A plate carrier drives out through the front of a dark measuring chamber. This part closes its slot, and the carrier itself pushes it open.

All sizes are from the hinge axis, at mid-width. The recess in the cover is 145 wide, from 13 below to 85 above. Its frame lies 7 ahead of the axis and is open round the hinge, 144 wide, from 13 below to 12 above; the part's lower edge swings back through this opening. The outer face continues the cover's front, about 8 ahead at 9 below and 20 ahead at the top.

A black sheet, 143 x 71 x 1, is glued behind the part, from 13 to 84 above the axis, and shuts on the frame. A 3 mm pin, 86 long, turns in a bracket 78 wide. A spring presses forward with up to 10 N, 4.5 ahead of and 7.4 below the axis.

The carrier is 114 wide and strikes 32 to 42 above the axis, with 45 N if blocked. It opens the part 63°; a hand can press it to 86°. Ethanol wipes, electronics inside, 600 a year.

Light, curved on the outside and flat behind: that combination points to a moulding. PC-ABS V0 matches the need for a flame-retardant front; ethanol is to be tested.

- **Shell:** a 3 mm skin follows the cover. Behind it, a rim of about 2.3 mm at top and sides and two 2 mm ribs end in one plane, 8 mm ahead of the axis. With the 1 mm sheet glued on, the seal lands exactly on the frame at 7 mm.
- **Ribs:** they stand 50 mm either side of the middle, inside the carrier's width, so its push goes through the sheet into them.
- **Gaps:** about 1 mm at the sides and top keeps the flap free in its recess. In the opening round the hinge, about 0.6 mm is left at each side.
- **Lugs:** two, centred 82 mm apart, run just outside the bracket. Even if both together take all 45 N, the section beside the bore sees 45 / (2 x 5 x 3.3) = 1.4 MPa. The bores are reamed to 2.97 mm to grip the pin, which then turns in the bracket. This grip loads the lugs far more than the push does: it stretches the bore by 0.03 / 2.97 = 1%, about 19 MPa at first with a modulus of 2400 MPa. PC-ABS held under such stress can crack in ethanol, so the ethanol test is to be done on flaps with the pin pressed in.
- **Lower edge:** the skin runs on below the hinge and gives the spring its place to push.

The part in CadQuery (millimetres):

```python
"""Flap. Built shut, about its hinge line."""

import math
import cadquery as cq

SKIN = 3
GAP = 0.7
DRAFT = 1
SEAM = 240
SINK = 5
TUB_PANEL = [(-254 + SINK, SEAM), (-248, 160), (-217, 80)]
TUB_BLEND = 260
SLOT_X = 29
FLAP_W = 145
FLAP_Z = (132, 226)
FRAME_Y = -236
LINER_T = 1
FLAP_AXIS, FLAP_LUGS, FLAP_RIBS = (-229, 141), 82, 100

FRONT = (0, -1, 0)
BACK = (0, 1, 0)


def facing(way, at):
    """The plane through a point that looks along a way; its x is level."""
    return cq.Plane(at, (1, 0, 0), way)


def drafted(plane, w, h, r, length, draft=DRAFT):
    """A rounded rectangle on a plane that widens by the draft along the plane's normal."""
    grow = length * math.tan(math.radians(draft))
    near = cq.Sketch().rect(w, h).vertices().fillet(r)
    far = cq.Sketch().rect(w + 2 * grow, h + 2 * grow).vertices().fillet(r + grow)
    return (
        cq.Workplane(plane)
        .placeSketch(near, far.moved(cq.Location(cq.Vector(0, 0, length))))
        .loft(ruled=True)
    )


def panel(inset=0):
    """All that lies behind the cover's front."""
    profile = (
        cq.Workplane("YZ", origin=(-250, 0, 0))
        .polyline([*TUB_PANEL, (300, TUB_PANEL[-1][1]), (300, SEAM)])
        .close()
    )
    if inset:
        profile = profile.offset2D(-inset)
    bend = cq.Vector(0, *TUB_PANEL[1])
    return (
        profile.extrude(500)
        .edges(cq.selectors.NearestToPointSelector(bend.toTuple()))
        .fillet(TUB_BLEND - inset)
    )


def lug(eye, r, width, web, bore):
    """An eye across a hinge line. Its web runs to the flap's skin, and thickens that way by the draft."""
    x, y, z = eye
    profile = (
        cq.Sketch()
        .circle(r)
        .polygon([*web, web[0]])
        .circle(bore / 2, mode="s")
        .clean()
    )
    return (
        cq.Workplane("YZ", origin=eye)
        .placeSketch(profile)
        .extrude(width, both=True)
        .intersect(drafted(facing(FRONT, (x, y + r + 1, z)), width, 120, 0.5, 120, 0.6))
    )


y, z = FLAP_AXIS
w, (low, high), rim = FLAP_W - 2 * GAP, (FLAP_Z[0], FLAP_Z[1] - GAP), 2.4

flap = drafted(
    facing(BACK, (SLOT_X, FRAME_Y - 16, (low + high) / 2)), w, high - low, 3.5, 22, -DRAFT
).intersect(panel())

# hollow, but for a rim and two ribs that carry the black sheet
hollow = (
    cq.Workplane("XZ", origin=(SLOT_X, FRAME_Y - LINER_T, high - 100))
    .rect(w + 4, 204)
    .extrude(-20)
)
for x0, x1 in (
    (-w / 2 + rim, -FLAP_RIBS / 2 - 1),
    (-FLAP_RIBS / 2 + 1, FLAP_RIBS / 2 - 1),
    (FLAP_RIBS / 2 + 1, w / 2 - rim),
):
    at = (SLOT_X + (x0 + x1) / 2, FRAME_Y + 1, high - rim - 50)
    hollow = hollow.union(drafted(facing(FRONT, at), x1 - x0, 100, 1.5, 16, -DRAFT))
flap = flap.cut(hollow.intersect(panel(SKIN)))

for side in (-1, 1):  # lugs
    flap = flap.union(
        lug(
            (SLOT_X + side * FLAP_LUGS / 2, y, z),
            4,
            3.3,
            [(0, -4), (0, 4), (-10.5, 6), (-7.5, -5)],
            2.97,
        )
    )

result = flap.translate((-SLOT_X, -y, -z))
```
